An emergency stop button has to stand upright on the right frame rail of a small robot, where a palm can hit it with 50 N. Take the rail's top outer edge as datum: the button's axis lies 4 mm outside it, and the panel it is fixed in has its front 39 mm above. The button needs a 16.2 mm hole; its 20 mm nut goes on from below, and its contacts and tabs, up to 20 mm square, reach 34 mm under the panel's front. The rail is 20 mm square, with a 5.2 mm slot 10 mm below its top in the outer face, which takes M4 nuts. Load boxes stand 37 mm inward of the datum. A 3.5 mm lead arrives from the front, 5 mm inward of the datum and 3 mm above it. The colour must mark a stop device. Ten a year.

A centred push lands only 4 mm outside the rail, a moment of 0.2 N m, so a light box will do if it stands on the rail itself.

- The box is 28 mm square with 2 mm walls and a 3 mm panel. Its 24 mm inside clears the nut and contacts. It is open below, so nut and contacts go in before the box is set on the rail.
- Two ears, 3 mm thick, lie on the rail's outer face, with M4 screws 20 mm either side of the button. Their upper edges slope up the box.
- Short tongues in the slot keep the box level while the screws are tightened.
- The lead's hole is open downward through a narrower mouth. The lead is pressed in before the box goes on the rail, so no plug has to pass through.

Sintered PA12, dyed yellow, makes box, ears and tongues in one piece.

The model, in OpenSCAD:

```openscad
// Stop housing. Stands on the right rail and is bolted to its outer slot; open below, for the button's nut and contacts.
//
// x runs rearward, y to the robot's right and z up. The datum, the rail's top outer edge, lies at y = 120, z = 125; the button's axis is at x = 80.

$fn = 96;
eps = 0.01;

CLEAR_4 = 4.5;  // clearance hole for M4
PROFILE = 20;
SLOT_W = 5.2;
RAIL_Y = 110;  // centre lines
RAIL_Z = 115;
RAIL_TOP = RAIL_Z + PROFILE / 2;
RAIL_OUT = RAIL_Y + PROFILE / 2;
TONGUE_W = SLOT_W - 0.4;  // locates a piece in a slot
TONGUE_H = 1.5;
STOP_X = 80;
STOP_Y = 124;
STOP_Z = 164;
STOP_HOLE = 16.2;

// its housing
POD = 28;
POD_WALL = 2;
POD_TOP = 3;
POD_FOOT = 107;
POD_EAR_T = 3;
POD_BOLT_X = 20;
POD_LEAD = [115, 128];  // y, z
POD_CHAMFER = 1;

inner = POD - 2 * POD_WALL;

module rounded_square(size, r) {
    offset(r = r) square(size - 2 * r, center = true);
}

// A seat along x for a lead, which is pushed in from below through a narrower mouth.
module keyhole(d, length) {
    rotate([0, 90, 0]) cylinder(d = d + 0.2, h = length);
    translate([0, -0.35 * d, -4]) cube([length, 0.7 * d, 4]);
}

module pod() {
    height = STOP_Z - RAIL_TOP;
    r = POD_WALL + 1;
    translate([STOP_X, STOP_Y, RAIL_TOP]) hull() {
        linear_extrude(height - POD_CHAMFER) rounded_square(POD, r);
        linear_extrude(height) rounded_square(POD - 2 * POD_CHAMFER, r - POD_CHAMFER);
    }
}

// A cheek and an ear, with a tongue in the slot; x is measured from the button's axis.
module side() {
    wall = inner / 2;
    ear_end = POD_BOLT_X + 6;
    cheek_end = STOP_Y + POD / 2 - POD_WALL - 1;

    translate([wall, 0, 0]) rotate([90, 0, 90]) linear_extrude(POD_WALL)
        polygon([
            [RAIL_OUT, RAIL_TOP + eps],
            [RAIL_OUT, POD_FOOT],
            [RAIL_OUT + POD_EAR_T, POD_FOOT],
            [cheek_end, RAIL_TOP],
            [cheek_end, RAIL_TOP + eps]
        ]);

    difference() {
        translate([0, RAIL_OUT + POD_EAR_T, 0]) rotate([90, 0, 0]) linear_extrude(POD_EAR_T)
            polygon([
                [wall, POD_FOOT],
                [ear_end, POD_FOOT],
                [ear_end, RAIL_TOP],
                [wall, RAIL_TOP + 16]
            ]);
        translate([POD_BOLT_X, RAIL_OUT + POD_EAR_T + eps, RAIL_Z]) rotate([90, 0, 0])
            cylinder(d = CLEAR_4, h = POD_EAR_T + 2 * eps);
    }

    translate([wall, RAIL_OUT - TONGUE_H, RAIL_Z - TONGUE_W / 2])
        cube([3, TONGUE_H + eps, TONGUE_W]);
}

difference() {
    union() {
        pod();
        for (m = [0, 1])
            translate([STOP_X, 0, 0]) mirror([m, 0, 0]) side();
    }

    // cavity, open below
    translate([STOP_X, STOP_Y, RAIL_TOP - eps])
        linear_extrude(STOP_Z - POD_TOP - RAIL_TOP + eps) rounded_square(inner, 1);

    // button
    translate([STOP_X, STOP_Y, STOP_Z - POD_TOP - eps])
        cylinder(d = STOP_HOLE, h = POD_TOP + 2 * eps);

    // lead
    translate([STOP_X - POD / 2 - eps, POD_LEAD[0], POD_LEAD[1]])
        keyhole(3.5, POD_WALL + 2 * eps);
}
```
